The hub of an eight-rotor cargo drone is two flat plates 75 mm apart, and this lower one ties eight arm sockets together on top of four landing legs; at full thrust each socket pulls outward on it with about 10 kN, and each leg, from which batteries and cargo hang, pulls down on it with about 750 N. Measured from the centre, with arms at 22.5 degrees and every 45 after, it takes M6 screws 155 and 285 mm along each arm and 35 to either side, M5 at radius 287 every 45 degrees from 0, M5 for the legs at x ±196.1 with y ±124 and ±176, M4 posts every 90 degrees at radius 57 (from 11.25) and 92 (from 19.25), M3 posts at ±26 by ±26, and a 6 mm switch bush at y 255. Grommets for openings of 47 x 19, long side radial, lie at radius 168 at 0, 45, 135, 180, 225 and 315 degrees; 100 plates a year fly in rain.

Most of the load lies in the plane of the plate, so a thin flat sheet will do. Four screws share 10 kN, 2.5 kN each. In 2.5 mm sheet an M6 then bears with 2,500 / (6 x 2.5) = 167 MPa, about a third of the yield of 7075-T6.

The legs' pull bends the sheet. A leg's screw at y 124 takes half of it, 375 N, and lies nearly in line with two socket screws 130 mm apart, 56 mm from the outer one. The bending moment is 375 x 74 x 56 / 130 = 12,000 N mm. A strip 60 mm wide has a section modulus of 60 x 2.5 x 2.5 / 6 = 62.5 mm3, so it sees about 190 MPa, still under half the yield.

The disc is 600 mm across. The outermost screws lie 287 mm from the centre, which leaves 13 mm to the edge, about two hole diameters. The middle stays closed, because this plate is the hub's floor and spray comes from below.

Milling from sheet makes the outline, six slots and all 61 round holes in one setting with stock cutters. A laser would be quicker, but it leaves a remelted, finely cracked edge on 7075, and fatigue would start there in holes that are loaded at every flight. The M6 holes are only 6.2 mm, so a socket can't shift far before its screws bear. The outline and the slots are chamfered 0.4 mm on both faces, to spare hands and rubber grommets. The round holes stay square-edged under screw heads and nuts.

The part in FreeCAD (millimetres):

```python
"""Lower hub plate."""

import math

import FreeCAD as App
import Part
from FreeCAD import Vector

ARM_Z = 1060  # plane of the arms above the ground
ARM_COUNT = 8
ARM_PITCH = 360 / ARM_COUNT
ARM_ANGLES = [ARM_PITCH * (k + 0.5) for k in range(ARM_COUNT)]
GAP_ANGLES = [ARM_PITCH * k for k in range(ARM_COUNT)]  # midway between the arms
EDGE_BREAK, OPENING_RIM = 0.4, 45  # chamfer round the outline and round each opening whose rim is longer than 45
CLEAR = {3: 3.4, 4: 4.5, 5: 5.5, 6: 6.6, 8: 9}
HUB_R, HUB_T, HUB_GAP = 300, 2.5, 75
DECK = HUB_GAP / 2 + HUB_T  # top of the hub over the arm plane
SOCKET_RADII = (155, 285)  # the two walls of an arm's socket, the inner one first
SOCKET_SCREW_Y = 35
SOCKET_SCREW_HOLE = 6.2
FILLER_PORT_R = 287
LEAD_SLOT_R = 168
LEAD_SLOT_L = 47
LEAD_SLOT_W = 19
SWITCH_AT, SWITCH_HOLE = (0, 255), 6.4  # arming switch under the tail
TRACK = 984
SLEEVE_D = 42
SPLAY = 16.5
SKID_Z = SLEEVE_D / 2
LEG_Y = 150
BRACKET_SCREW_Y = 26
PLUS_R = 57
MINUS_R = 92
BUS_TURN = {PLUS_R: 0, MINUS_R: 8}
PACK_ANGLES = (45, 135, 225, 315)
PAYLOAD_ANGLE = 0
COAX_ANGLE = 180
LEAD_SLOT_ANGLES = (PAYLOAD_ANGLE, *PACK_ANGLES, COAX_ANGLE)
BOARD_SCREWS = [(x, y) for x in (-26, 26) for y in (-26, 26)]
SIDES = (1, -1)
Z_AXIS = Vector(0, 0, 1)


def polar(r, angle):
    return r * math.cos(math.radians(angle)), r * math.sin(math.radians(angle))


def leg_x(z):
    return TRACK / 2 - (z - SKID_Z) * math.tan(math.radians(SPLAY))


def spread(points):
    """Points given in the first arm's frame, repeated on all eight arms."""
    return [tuple(App.Rotation(Z_AXIS, a).multVec(Vector(x, y, 0)))[:2] for a in ARM_ANGLES for x, y in points]


def quad(x, y):
    return [(sx * x, sy * y) for sx in SIDES for sy in SIDES]


def bracket_screws(z):
    return quad(leg_x(z), LEG_Y - BRACKET_SCREW_Y) + quad(leg_x(z), LEG_Y + BRACKET_SCREW_Y)


SOCKET_PORTS = [(r, s * SOCKET_SCREW_Y) for r in SOCKET_RADII for s in SIDES]
SOCKET_SCREWS = spread(SOCKET_PORTS)
FILLER_SCREWS = [polar(FILLER_PORT_R, a) for a in GAP_ANGLES]
BUS_POSTS = {r: [polar(r, turn + ARM_PITCH / 4 + 90 * k) for k in range(4)] for r, turn in BUS_TURN.items()}
LOWER_PLATE_HOLES = {SOCKET_SCREW_HOLE: SOCKET_SCREWS, CLEAR[5]: FILLER_SCREWS + bracket_screws(ARM_Z - DECK), SWITCH_HOLE: [SWITCH_AT],
                     CLEAR[4]: BUS_POSTS[PLUS_R] + BUS_POSTS[MINUS_R], CLEAR[3]: BOARD_SCREWS}


def lead_slot(angle):
    """Cutter for a slot that runs along the radius at the given angle."""
    r = LEAD_SLOT_W / 2
    x0 = LEAD_SLOT_R - LEAD_SLOT_L / 2 + r
    x1 = LEAD_SLOT_R + LEAD_SLOT_L / 2 - r
    outline = Part.Wire([
        Part.LineSegment(Vector(x0, -r, 0), Vector(x1, -r, 0)).toShape(),
        Part.Arc(Vector(x1, -r, 0), Vector(x1 + r, 0, 0), Vector(x1, r, 0)).toShape(),
        Part.LineSegment(Vector(x1, r, 0), Vector(x0, r, 0)).toShape(),
        Part.Arc(Vector(x0, r, 0), Vector(x0 - r, 0, 0), Vector(x0, -r, 0)).toShape(),
    ])
    slot = Part.Face(outline).extrude(Vector(0, 0, HUB_T + 2))
    slot.translate(Vector(0, 0, -1))
    slot.rotate(Vector(0, 0, 0), Z_AXIS, angle)
    return slot


def hole_pattern(table):
    return [Part.makeCylinder(d / 2, HUB_T + 2, Vector(x, y, -1)) for d, points in table.items() for x, y in points]


def break_edges(plate):
    """Chamfers a plate on both faces; the holes that heads and nuts cover stay square."""
    flats = [face for face in plate.Faces if face.BoundBox.ZLength < HUB_T / 2]
    rims = [wire for face in flats for wire in face.Wires if wire.Length > OPENING_RIM]
    return plate.makeChamfer(EDGE_BREAK, [edge for rim in rims for edge in rim.Edges])


plate = Part.makeCylinder(HUB_R, HUB_T)
plate = plate.cut([lead_slot(a) for a in LEAD_SLOT_ANGLES] + hole_pattern(LOWER_PLATE_HOLES))

result = break_edges(plate)
Part.show(result)
```
